An air-driven turning unit has a base with two piston bores, and this part closes its right end. 300 are needed a year.

Positions are (y, z) in mm, from the base's middle and floor; rear is +y.
- Bores at (±15.5, 16), with mouths 24.7 in diameter and 2.6 deep. The pistons stop 1.6 short of the end face.
- Gallery A at (-27, 29) must end here, sealed. Gallery B at (-21, 32.6) must feed the rear bore. Both are 3.4 in diameter.
- The front bore gets its air inside the base.
- M4 threads at (±31.6, 5.7) and (±14.3, 34.3).
- The base is 74 wide and 40 high, with 11 mm 45-degree shoulders on top. Its side slots, z 10.5 to 21.5 and 7 deep, must stay open.
- Air at 0.7 MPa, in one bore at a time.
- Nothing may stand more than 8 off the base, screw heads included.

The plate must seal four openings and carry air across to the rear bore. I mill it from 6061-T6, 6.5 mm thick, and anodise it.

Two 24.6 mm spigots, 0.8 high, locate it in the bore mouths and stay clear of the pistons. Grooves 0.75 deep round them take 1 mm O-rings, squeezed by a quarter while the faces meet metal to metal. Two 5.5 mm pockets seal the galleries. Pressure on a 27.4 mm ring gives 413 N, carried mostly by the two nearest screws.

The 3 mm cross passage is drilled from both shoulders and dips 11 degrees. Drilled level, it would cut into the upper screws' pockets; dipped, it passes about 2.4 mm below them. That also takes it below gallery B, so a riser drilled from the foot joins the two. Pressed balls close all three drill mouths.

CAD program (build123d, mm):

```python
"""Right end plate."""

from math import cos, radians, sin, tan
from build123d import *

POINT = tan(radians(31))  # height of a 118 degree drill point over its radius
M4_CLEAR, M4_POCKET, M4_POCKET_DEPTH = 4.5, 7.8, 4.4
LEAD_IN = 0.3
AIRWAY = 3
PLUG_SEAT = (3.15, 5)
FACE_GLAND = 0.75
FACE_GROOVE = 1.4
BASE_W = 74
BASE_H = 40
BASE_SLOPE = 11
TRACK_Z, TRACK_W, TRACK_DEPTH = 16, 11, 7  # T-slots for the turn's end switches
RACK_Y = 15.5
GALLERY_A = (-27, 29)
GALLERY_B = (-21, 32.6)
PLATE_T, PLATE_FOOT, PLATE_EDGE = 6.5, 1, 0.3
PLATE_SCREWS = [(-31.6, 5.7), (-14.3, 34.3), (14.3, 34.3), (31.6, 5.7)]
SPIGOT_D, SPIGOT_H = 24.6, 0.8  # two spigots locate a plate in the bores' mouths, and each has a ring's groove round it
GALLERY_POCKET = 5.5  # for the ring at each end of a gallery
PLUG_Y = 35.5
LINK_DIP, LINK_L = 11, 36  # the passage is drilled from both shoulders
LINK_TAP_Y, LINK_TAP = 13.5, 2.2  # its side holes, to the rear bore and to a gallery
BORES = [(s * RACK_Y, TRACK_Z) for s in (-1, 1)]
PLUG_Z = BASE_H - BASE_SLOPE + BASE_W / 2 - PLUG_Y
PLUGS = [Plane((PLATE_T / 2, s * PLUG_Y, PLUG_Z), z_dir=(0, s * cos(radians(LINK_DIP)), sin(radians(LINK_DIP)))) for s in (-1, 1)]
REAR_TAP = (LINK_TAP_Y, PLUG_Z - (PLUG_Y - LINK_TAP_Y) * tan(radians(LINK_DIP)))
RISER = Plane((PLATE_T / 2, GALLERY_B[0], PLATE_FOOT), z_dir=(0, 0, -1))  # joins the right plate's passage to gallery B
REAR_GALLERY = {1: GALLERY_B, -1: GALLERY_A}
LOW = (Align.CENTER, Align.CENTER, Align.MIN)
HIGH = (Align.CENTER, Align.CENTER, Align.MAX)
RIGHT = (1, 0, 0)
LEFT = (-1, 0, 0)


def on(normal, *points):
    """Places on a face, each with its z axis along the face's outward normal."""
    return [Plane(point, z_dir=normal).location for point in points]


def flat_hole(d, depth):
    Cylinder(d / 2, depth, align=HIGH, mode=Mode.SUBTRACT)


def drilled(d, depth):
    flat_hole(d, depth)
    with Locations((0, 0, -depth)):
        Cone(0, d / 2, d / 2 * POINT, align=HIGH, mode=Mode.SUBTRACT)


def base_outline(foot):
    """The section that the base and the end plates share, as (y, z) corners."""
    y, low, high = BASE_W / 2, TRACK_Z - TRACK_W / 2, TRACK_Z + TRACK_W / 2
    side = [(y, foot), (y, low), (y - TRACK_DEPTH, low), (y - TRACK_DEPTH, high), (y, high), (y, BASE_H - BASE_SLOPE), (y - BASE_SLOPE, BASE_H)]
    return side + [(-y, z) for y, z in reversed(side)]


def plate_outline():
    """An end plate before its notches are cut."""
    with BuildSketch(Plane.YZ) as outline:
        Polygon(*[(y, z) for y, z in base_outline(PLATE_FOOT) if abs(z - TRACK_Z) > TRACK_W / 2], align=None)
    return outline.sketch


end = 1

spigot, ring = SPIGOT_D / 2, SPIGOT_D / 2 + FACE_GROOVE
with BuildPart() as plate:
    extrude(plate_outline(), PLATE_T, dir=RIGHT)
    chamfer(plate.edges().filter_by(Axis.X, reverse=True), PLATE_EDGE)
    with BuildSketch(Plane.YZ), Locations(*[(s * BASE_W / 2, TRACK_Z) for s in (-1, 1)]):
        Rectangle(2 * TRACK_DEPTH, TRACK_W)
    extrude(amount=PLATE_T, mode=Mode.SUBTRACT)
    with Locations(*on(RIGHT, *[(PLATE_T, y, z) for y, z in PLATE_SCREWS])):
        flat_hole(M4_CLEAR, PLATE_T)
        flat_hole(M4_POCKET, M4_POCKET_DEPTH)

    # Spigots, and the seats of four rings
    with Locations(*on(LEFT, *[(0, y, z) for y, z in BORES])):
        flat_hole(2 * ring, FACE_GLAND)
        with Locations((0, 0, SPIGOT_H - LEAD_IN)):
            Cylinder(spigot, SPIGOT_H - LEAD_IN + FACE_GLAND, align=HIGH)
            Cone(spigot, spigot - LEAD_IN, LEAD_IN, align=LOW)
    with Locations(*on(LEFT, (0, *GALLERY_A), (0, *GALLERY_B))):
        flat_hole(GALLERY_POCKET, FACE_GLAND)

    # Cross passage
    with Locations(*[plug.offset(AIRWAY) for plug in PLUGS]):
        drilled(AIRWAY, AIRWAY + LINK_L)
        flat_hole(PLUG_SEAT[0], AIRWAY + PLUG_SEAT[1])
    with Locations(*on(LEFT, *[(-SPIGOT_H, y, z) for y, z in (REAR_GALLERY[end], REAR_TAP)])):
        drilled(LINK_TAP, SPIGOT_H + PLATE_T / 2)
    if end == 1:
        with Locations(RISER):
            drilled(AIRWAY, GALLERY_B[1] - PLATE_FOOT)
            flat_hole(*PLUG_SEAT)
    else:
        mirror(about=Plane.YZ, mode=Mode.REPLACE)

result = plate.part
```
